If a robot overruns its turning range, this piece hits the base's stop through a crushable cup on either side. It hangs under the turning column. Datum: column underside; radii from the turning axis, mm.

- Pocket in the column: 68 wide, 16 deep, out to radius 128, open toward the axis.
- Two M8 threads in its floor at radius 116, 22 to each side of the middle.
- The cups are 30 across and 24 long, each held by one M5 screw. Their centres run at radius 99, 22 below the underside.
- Each cup passes on 20 kN, from either side.
- The groove it travels in spans radius 79 to 121 and ends 46 below the underside.
- The column is aluminium, the surroundings dry.
- One per robot, 400 robots a year.

The 20 kN acts 22 mm below the column, so the blade's root bends with 440 N m. At 18 mm thick and 30 wide its section modulus is 1,620 mm³, which gives 272 MPa. Mild steel would yield, so I mill it in one piece from 42CrMo4.

The foot fills the pocket's width with 0.06 mm of play. Its sides pass the blow to the aluminium over the full 16 mm depth, and the two M8 screws only hold it up and resist tipping. Their heads are sunk into the foot.

The blade is as wide as the cups and reaches 37 down, level with their lower edge and 9 short of the groove's floor. One M5 thread runs right through it and takes both cup screws. The foot's outer corners are cut off to clear the pocket's rounded ones.

The part in FreeCAD (millimetres):

```python
"""Stop dog, drawn upside down: z = 0 is the column's underside and +z points down; x runs outward from radius 84."""

import FreeCAD as App
import Part
from FreeCAD import Vector

CLEAR = {3: 3.4, 4: 4.5, 5: 5.5, 6: 6.6, 8: 9, 10: 11}
PLAY = 0.06
A1_BUFFER_HEIGHT, A1_BUFFER_WIDTH = 30, 30  # along the axis, along the radius
DOG_T, DOG_H, DOG_FOOT, DOG_GRIP = 18, 37, (44, 68, 16), 7.5
DOG_OUTLINE = [(u, side * v) for side in (-1, 1) for u, v in [(0, DOG_FOOT[1] / 2 - PLAY / 2), (DOG_FOOT[0] - 7, DOG_FOOT[1] / 2 - PLAY / 2), (DOG_FOOT[0] - 1, DOG_FOOT[1] / 2 - 6)][::-side]]
DOG_BOLTS = [(32, -22), (32, 22)]

points = [Vector(u, v, -DOG_FOOT[2]) for u, v in DOG_OUTLINE]
foot = Part.Face(Part.makePolygon(points + points[:1])).extrude(Vector(0, 0, DOG_FOOT[2]))
blade = Part.makeBox(A1_BUFFER_WIDTH, DOG_T, DOG_H, Vector(0, -DOG_T / 2, 0))
dog = foot.fuse(blade).removeSplitter()

for x, y in DOG_BOLTS:
    bolt = Part.makeCylinder(CLEAR[8] / 2, DOG_FOOT[2], Vector(x, y, -DOG_FOOT[2]))
    sink = Part.makeCylinder(14 / 2, DOG_FOOT[2] - DOG_GRIP, Vector(x, y, DOG_GRIP - DOG_FOOT[2]))
    dog = dog.cut(bolt).cut(sink)

buffer_thread = Part.makeCylinder(
    5 / 2, DOG_T, Vector(A1_BUFFER_WIDTH / 2, -DOG_T / 2, DOG_H - A1_BUFFER_HEIGHT / 2), Vector(0, 1, 0)
)
dog = dog.cut(buffer_thread)

result = dog
Part.show(result)
```
